When a robot thumb bends at its knuckle, this bar makes the tip bend too. Datum: the pin of its lower pivot, along x, with the thumb straight; points are (y, z), y to the thumb's back, z to its tip.

- Lower pivot (0, 0) and upper pivot (−9.1, 28.1): 2 mm pins fixed in the bar, each through a bushed blade 3 mm thick.
- Spring pin, 2 mm, at (−3.3, 5.2); the spring is 4 mm across and runs upward from it. The spring's upper pin, 2 mm, is fixed in the thumb's bone and crosses the channel behind the bar. As seen from the bar it moves from (−4, 18) to (−3.2, 23.7).
- Knuckle hub, 6.2 mm across and 8 mm wide. As seen from the bar it moves from (−5.4, −4.8) to (−7.1, 1.2).
- Tip joint barrel, 6.2 mm across and 10 mm wide. It moves from (−3.1, 23.6) to (−1.7, 29.2).
- The bar works in a channel 8.2 mm wide, whose floor lies in front of the bar. As seen from the bar, the floor's upper end beside the rails moves from (−8.4, 11.8) to (−8.3, 18.1).
- Load: 17 N on the fingertip, 27 mm beyond the tip joint. The upper pivot's lever about that joint is 4.3 mm.
- One per thumb, 50 a year.

The fingertip's 17 N becomes 17 × 27 / 4.32 = 106 N of pull in the bar. The harder task is the path: behind the hub, in front of the barrel, round a spring.

Two loose side plates would do, but they could spread and would have to be aligned. I mill one piece of 7075, 8 mm wide: two rails, 3.2 mm apart, on a bridge. That leaves 0.1 mm beside each blade. A trough 4.4 mm wide takes the spring, and the bridge lies in front of it, a little over 1 mm thick.

A hollow of 3.5 mm radius in the back clears the barrel by about 0.4 mm. Below it, the back edge clears the spring's upper pin by only 0.16 mm when the thumb is straight. The lower front edge slopes so that the hub, at full bend, passes with about 0.3 mm. Between the hollows the rails narrow to 2.4 mm; pull and bending give about 30 MPa there.

Each pin is tight in one rail and slips through the other, so pressing it in doesn't close the gap.

The part in build123d (millimetres):

```python
"""Thumb bar."""

import math
from collections import namedtuple
from build123d import *

SIDE_PLAY = 0.1  # each side, in forks
PIN_SEAT = 1.995
PIN_RUN_D = 2.02
BUSH_L = 3
LEAD_IN = 0.3
EYE_LEAD = 0.2
EYE_R = 2
BAR_EYE_R = 1.9
Linkage = namedtuple("Linkage", "travel joint tip_eye base_eye anchor web_to lane screw tang stop hook bar trough coil wire coils tension")
THUMB = Linkage(travel=45, joint=(2.3, 28.4), tip_eye=(-6, 4.5), base_eye=(5.4, 4.8), anchor=(1.4, 22.8, 3), web_to=14.4, lane=2.7, screw=(-4.6, 12.6), tang=(-3.4, 13.1, 2.1), stop=95,
                hook=(-3.3, 5.2), bar=((-2.9, 21.5, -3.5), (-12.9, 17, -5), (-5.5, 8.5, 2)), trough=(-6.4, 8.5, 18, 23.5), coil=4, wire=0.45, coils=16, tension=0.8)
BLADE_T = BUSH_L
HUB_W = 8
SPRING_PLAY = 0.2


def plus(a, b, times=1):
    return a[0] + times * b[0], a[1] + times * b[1]


def at(point, angle=0, x=0):
    return Pos(x, *point) * Rot(angle, 0, 0)


def bar_reach(kind):
    """From the base eye to the tip eye of a straight digit."""
    return plus(plus(kind.joint, kind.tip_eye), kind.base_eye, -1)


def belt(*circles):
    """The face inside a line that runs anticlockwise round circles (u, v, r); r < 0 is a hollow, r = 0 a corner."""
    spans = []
    for (u0, v0, r0), (u1, v1, r1) in zip(circles, circles[1:] + circles[:1]):
        a = math.atan2(v1 - v0, u1 - u0) + math.asin((r0 - r1) / math.hypot(u1 - u0, v1 - v0))
        out = Vector(math.sin(a), -math.cos(a))
        spans.append((Vector(u0, v0) + out * r0, Vector(u1, v1) + out * r1))
    edges = []
    for (start, end), (onward, _) in zip(spans, spans[1:] + spans[:1]):
        edges.append(Edge.make_line(start, end))
        if (onward - end).length > 1e-6:
            edges.append(Edge.make_tangent_arc(end, (end - start).normalized(), onward))
    return Face(Wire(edges))


def across(face, width, mode=Mode.ADD, x=0):
    """Extrudes a side view (y, z) along x, evenly about x."""
    extrude(Plane.YZ.offset(x - width / 2) * face, amount=width, dir=(1, 0, 0), mode=mode)


def turning(*points):
    """A solid of revolution about z from (radius, z) points."""
    return Solid.revolve(Face(Wire.make_polygon([(r, 0, z) for r, z in points])), 360, Axis.Z)


def bore(place, d, length, lead=LEAD_IN, both=True):
    """A through hole along z of a place, evenly about it, with a lead-in at its lower end or at both."""
    r, h = d / 2, length / 2
    upper = [(r, h - lead), (r + lead, h)] if both else [(r, h)]
    add(place * turning((0, -h), (r + lead, -h), (r, lead - h), *upper, (0, h)), mode=Mode.SUBTRACT)


def cross_bore(point, d, width, lead=LEAD_IN):
    bore(at(point) * Rot(0, 90, 0), d, width, lead)


def pin_bore(point, seat, slip, width, lead=LEAD_IN):
    """For a pin through a fork: tight in the near cheek, a slip fit in the far one."""
    cross_bore(point, seat, width, lead)
    add(side_screw_place(point, 0) * Solid.make_cylinder(slip / 2, width), mode=Mode.SUBTRACT)


def side_screw_place(point, x):
    return at(point, x=-x) * Rot(0, -90, 0)


kind = THUMB

(back, *front), (floor, bridge_from, bridge_to, trough_to), reach = kind.bar, kind.trough, bar_reach(kind)
gap, trough, start = BLADE_T + 2 * SIDE_PLAY, kind.coil + 2 * SPRING_PLAY, kind.hook[1] - EYE_R
with BuildPart() as bar:
    across(belt((0, 0, BAR_EYE_R), back, (*reach, BAR_EYE_R), *front), HUB_W)
    for width, z0, z1, y in ((gap, -10, bridge_from, -15), (gap, bridge_to, 60, -15), (trough, start, bridge_from, -15), (trough, start, trough_to, floor)):
        with BuildSketch(Plane.XZ.offset(-y)):
            with Locations((0, (z0 + z1) / 2)):
                RectangleRounded(width, z1 - z0, gap / 2 - 0.01)
        extrude(amount=-20, mode=Mode.SUBTRACT)
    for point in ((0, 0), kind.hook, reach):
        pin_bore(point, PIN_SEAT, PIN_RUN_D, HUB_W, EYE_LEAD)

result = bar.part
```
